- Keeps stones, mud and fingers out of an open gear pair that turns a robot's arm.
- Datum: the top of the steel deck, 8 mm thick, and the big gear's axis. The deck ends 170 mm ahead of and behind that axis.
- Big gear: 318 mm over its teeth, which lie 3 to 23 mm above the deck.
- Pinion: 60 mm over its teeth, 1 to 22 mm above the deck. Its axis is 183 mm from the big gear's, at 227 degrees counted from the right towards the front.
- A plate turns above both gears, its underside 25 mm above the deck. Its rim lies 205 mm from the big gear's axis, and 198 mm at two flats; its front corners reach farther and sweep over the pinion.
- The deck may be tapped anywhere outside the gears.
- No load but knocks; wet and gritty. 20 a year.

What is asked for is a fence, since the deck closes the bottom and the turning plate covers the top, but for the pinion's outer edge, which gets a lid. One wall follows both gears: 324 mm inside round the big one and 63 mm round the pinion, so the teeth have 3 and 1.5 mm of room.

It is cut from 20 mm acetal plate by water jet. A laser would melt and taper so deep a cut, and acetal burns easily and gives off formaldehyde. Acetal doesn't rust, and if a knock pushes the wall against a tooth, the plastic wears and not the gear. The wall is 4 mm thick. It reaches 166 mm ahead of the main axis and, round the pinion, 169 mm behind it, just inside the deck's edges.

At 20 mm high it leaves 5 mm under the turning plate, enough for M4 button heads of 2.2 mm. The top 3 mm of the big gear's teeth stay uncovered. Six ears take the screws, two of them through the lid's feet. One sits at 208 degrees and not at 225, because the pinion's bulge is there.

Without a lid, the guard doesn't keep fingers and stones off the pinion's outer edge. The wall's inside reaches 214.5 mm from the main axis there and the plate's rim only 198 to 205 mm, which leaves a gap of 9.5 to 16.5 mm above turning teeth. So a lid of 1 mm stainless sheet goes over the bulge. It is a piece of its own, asked of the designer of the robot's sheet metal, and the gears mustn't turn without it. Its outer edge lies 33.5 mm from the pinion's axis, over the middle of the wall and 3 mm above it, too little for a finger or a bigger stone. Its inner edge lies 175 mm off the main axis, so that it reaches both its feet. A notch 22 mm wide, from that edge out to 194 mm, clears the head of the pinion's screw, which is 14 mm across and stands 24.4 mm above the deck; the plate always covers the notch. The lid lies 23 to 24 mm above the deck, with 1 mm to the pinion below and 1 mm to the plate above. Its feet, 12 mm wide with 4.5 mm holes, step down 3 mm onto two of the guard's ears, 40 mm from the pinion's axis at 195 and 320 degrees. The screw heads there end 23.2 mm above the deck, 1.8 mm under the plate. The deck's designer is asked for an M4 thread under each of the two.

The part in CadQuery (millimetres):

```python
"""Gear guard."""

import math
import cadquery as cq

MODULE = 3
RING_TEETH = 104
PINION_TEETH = 18
PINION_ANGLE = 227
GEAR_GUARD_D, GEAR_GUARD_WALL, GEAR_GUARD_H = (324, 63), 4, 20  # round the ring and the pinion
GUARD_LID_FEET, GUARD_LID_FOOT_R = (195, 320), 40  # ears for the lid over the pinion, round its axis
CLEAR = {3: 3.4, 4: 4.5, 5: 5.5, 6: 6.6, 8: 9, 10: 11, 12: 13.5}  # ISO 273


def sin(degrees):
    return math.sin(math.radians(degrees))


def cos(degrees):
    return math.cos(math.radians(degrees))


def circle_of(d, count, start=0):
    return [(d / 2 * cos(start + 360 * k / count), d / 2 * sin(start + 360 * k / count)) for k in range(count)]


PINION_AT = circle_of(MODULE * (RING_TEETH + PINION_TEETH), 1, PINION_ANGLE)[0]
GEAR_GUARD_SCREWS = [circle_of(GEAR_GUARD_D[0] + 14, 1, angle)[0] for angle in (45, 135, 208, 315)]
GUARD_LID_SCREWS = [(PINION_AT[0] + GUARD_LID_FOOT_R * cos(angle), PINION_AT[1] + GUARD_LID_FOOT_R * sin(angle)) for angle in GUARD_LID_FEET]

ring_d, pinion_d = GEAR_GUARD_D

guard = (
    cq.Workplane("XY")
    .circle(ring_d / 2 + GEAR_GUARD_WALL)
    .extrude(GEAR_GUARD_H)
    .moveTo(*PINION_AT)
    .circle(pinion_d / 2 + GEAR_GUARD_WALL)
    .extrude(GEAR_GUARD_H)
    .pushPoints(GEAR_GUARD_SCREWS + GUARD_LID_SCREWS)
    .circle(15 / 2)
    .extrude(GEAR_GUARD_H)
    .moveTo(0, 0)
    .circle(ring_d / 2)
    .cutBlind(GEAR_GUARD_H)
    .moveTo(*PINION_AT)
    .circle(pinion_d / 2)
    .cutBlind(GEAR_GUARD_H)
    .pushPoints(GEAR_GUARD_SCREWS + GUARD_LID_SCREWS)
    .circle(CLEAR[4] / 2)
    .cutBlind(GEAR_GUARD_H)
)

result = guard
```
